Design the outer half of a cuff that ties a driven steel bar to the right thigh of a walking wearer. Five are needed a year.

Datum: the hip joint, on the bar's inner face; x is forward.

1. The thigh with its padding is an elliptic cone. 60 mm below the datum it is 208 mm deep and 177 wide, centred 98 mm inboard at x = 16. 430 mm below, it is 112 deep and 95 wide, centred 81 inboard at x = -17.
2. The bar is 18 mm wide and straight, with M5 threads 131, 171 and 211 mm down at x = 0. Screws go in from the thigh side through plates of 30 × 18 mm; plates and heads must stay clear of the padding.
3. Two front straps attach by 6 mm nuts at x = 50, 187 down, and x = 35, 287 down.
4. A rear link attaches by two more, at x = -76, 215 down, and x = -75, 257 down.
5. Loads: 89 N fore and aft each stride, 310 N in a fault, 200 N sideways.

The bar is straight and the thigh tapers, so the gap between them grows downward. I close it with three raised pads formed in the wall, 10 to 15 mm proud of the cone. Each has a top of 44 × 27 mm on the form and 49 × 32 mm outside the wall, before its edges are rounded, and sides at 60 degrees. The plates and screw heads sink into the hollows behind the pads and stay clear of the padding.

The part is 4 mm polypropylene, vacuum-formed over a routed thigh form. For five a year that form is the only tool worth making.

The long edges lie on a plane 13 mm outboard of the cuff's middle. The shell is therefore less than half the ellipse and lifts off its form without an undercut. The upper and lower rims are smooth curves.

Holes are 5.5 mm for the M5 screws and 6.2 mm for the nuts.

The part in build123d (millimetres):

```python
"""Outer cuff right.

The constants are measured from the hip joint, x forward, y up and z outward; their z = 0 lies 5 mm inboard of the bar's inner face.
The outline and the finished shell lie in the forming frame: its origin is 88 mm inboard of the bar's inner face, and its z points outward and 2.6 degrees up.
"""

import functools
import math
from build123d import *

WALL = 4  # plastic shells
WALL_OVER = 0.08  # a formed wall may come out this much thicker
M5_CLEAR = 5.5
PAD_EDGE_R = 2
CUFF_R = 80
CUFF_TURN = math.tau * CUFF_R
CUFF_ROWS = [(-60, 16, -93, 104), (-430, -17, -76, 56)]  # y, centre x, centre z, half depth of the inside
CUFF_OVAL = 0.85  # width over depth
CUFF_SPLIT = 13  # the long edges of both shells lie this far from the cuff's middle plane
OUTER_OUTLINE = [(-26, -105), (8, -99), (41, -105), (63, -133), (82, -180), (93, -236), (70, -283), (38, -324), (10, -350), (-14, -358), (-42, -349), (-68, -324), (-88, -287), (-96, -237), (-93, -191), (-79, -162), (-62, -142), (-48, -118)]
CUFF_PAD_W, CUFF_PAD_L, CUFF_PAD_SLOPE, CUFF_PAD_DEPTH = 44, 27, 60, 30
CUFF_PADS = [-131 - 40 * k for k in range(3)]
LINK_S = -130
LINK_Y = -236
LINK_SCREWS = [(LINK_S + side * 34, LINK_Y + up * 21) for side in (1, -1) for up in (-1, 1)]
STRAP_Y = {"upper": -187, "lower": -287}
STRAP_S = 44
THIGH_BAR_Z = 5
NUT_HOLE = 6.2
SEAT_Z = -WALL - WALL_OVER  # from the bar's inner face to the inner face of a pad
CUFF_PAD_Z = THIGH_BAR_Z + SEAT_Z  # the inner face of the pads


def on_cuff(s, y, off=0):
    """The plane that touches the cuff's elliptic cone at (s, y), off outside it."""
    sin, cos = math.sin(s / CUFF_R), math.cos(s / CUFF_R)
    top, foot = (Vector(x + half * sin, level, z + CUFF_OVAL * half * cos) for level, x, z, half in CUFF_ROWS)
    along = Vector(cos, 0, -CUFF_OVAL * sin)
    return Plane(top + (foot - top) * ((y - top.Y) / (foot.Y - top.Y)), along, along.cross(top - foot)).offset(off)


def cuff_core(off):
    """What the cuff's surface encloses, moved outward by off."""
    turn = [CUFF_TURN * (0.75 + k / 48) for k in range(48)]
    levels = (CUFF_ROWS[0][0] - off, CUFF_ROWS[1][0] + off)  # an inner core stands out of an outer one
    rims = [Wire([Edge.make_spline([on_cuff(s, y - off * on_cuff(s, y).z_dir.Y, off).origin for s in turn], periodic=True, parameters=list(range(49)))]) for y in levels]
    return Solid.make_loft(rims, ruled=True)


def pad(width, length, slope, depth, off):
    """A raised seat with its top on z = 0 and sloping sides, grown by off."""
    grow, spread = off * math.tan(math.radians(slope / 2)), depth / math.tan(math.radians(slope))
    with BuildPart() as seat:
        for z, more in ((off, grow), (off - depth, grow + spread)):
            with BuildSketch(Plane.XY.offset(z)):
                RectangleRounded(width + 2 * more, length + 2 * more, 4 + more)
        loft(ruled=True)
        fillet(seat.faces().sort_by(Axis.Z)[-1].edges(), PAD_EDGE_R + off)
    return seat.part


def pierce(places, diameter):
    """Holes through a wall, square to it, as a list of tools, one for each place."""
    return [place * Solid.make_cylinder(diameter / 2, 4 * WALL, Plane.XY.offset(-1.5 * WALL)) for place in places]


CUFF_AXIS = Axis(Edge.make_line(*[(0, y, z) for y, _, z, _ in CUFF_ROWS]))
CUFF_MIDDLE = Plane(Plane.XZ.intersect(CUFF_AXIS), (1, 0, 0), CUFF_AXIS.direction.cross(Vector(1, 0, 0))).location
OUTER_FRAME = CUFF_MIDDLE * Pos(0, 0, CUFF_SPLIT)  # each shell is formed along the z of its frame
STRAP_SCREWS = [(STRAP_S, y) for y in STRAP_Y.values()]
OUTER_HOLES = [(OUTER_FRAME.inverse() * place, d) for place, d in (
    *[(Pos(0, y, CUFF_PAD_Z), M5_CLEAR) for y in CUFF_PADS],
    *[(on_cuff(*at).location, NUT_HOLE) for at in (*LINK_SCREWS[:2], *STRAP_SCREWS)])]


def outer_form(off):
    """The outside of the thigh with the bar's three pads, grown by off."""
    cone, boss = cuff_core(off), pad(CUFF_PAD_W, CUFF_PAD_L, CUFF_PAD_SLOPE, CUFF_PAD_DEPTH, off)
    with BuildPart() as form:
        add(cone)
        for y in CUFF_PADS:
            add(Pos(0, y, CUFF_PAD_Z) * boss)
    return OUTER_FRAME.inverse() * form.part


def outer_outline():
    with BuildSketch() as outline:
        with BuildLine():
            Spline(*OUTER_OUTLINE, periodic=True)
        make_face()
    return outline.sketch


def cuff_shell(form, outline, holes):
    outside, inside = form(WALL), form(0)
    with BuildPart() as shell:
        extrude(outline, amount=2 * CUFF_R, dir=(0, 0, 1))
        add(outside, mode=Mode.INTERSECT)
        add(inside, mode=Mode.SUBTRACT)
        for place, diameter in holes:
            add(pierce([place], diameter), mode=Mode.SUBTRACT)
    return shell.part


@functools.cache
def make_outer_cuff_right():
    return cuff_shell(outer_form, outer_outline(), OUTER_HOLES)


result = make_outer_cuff_right()
```
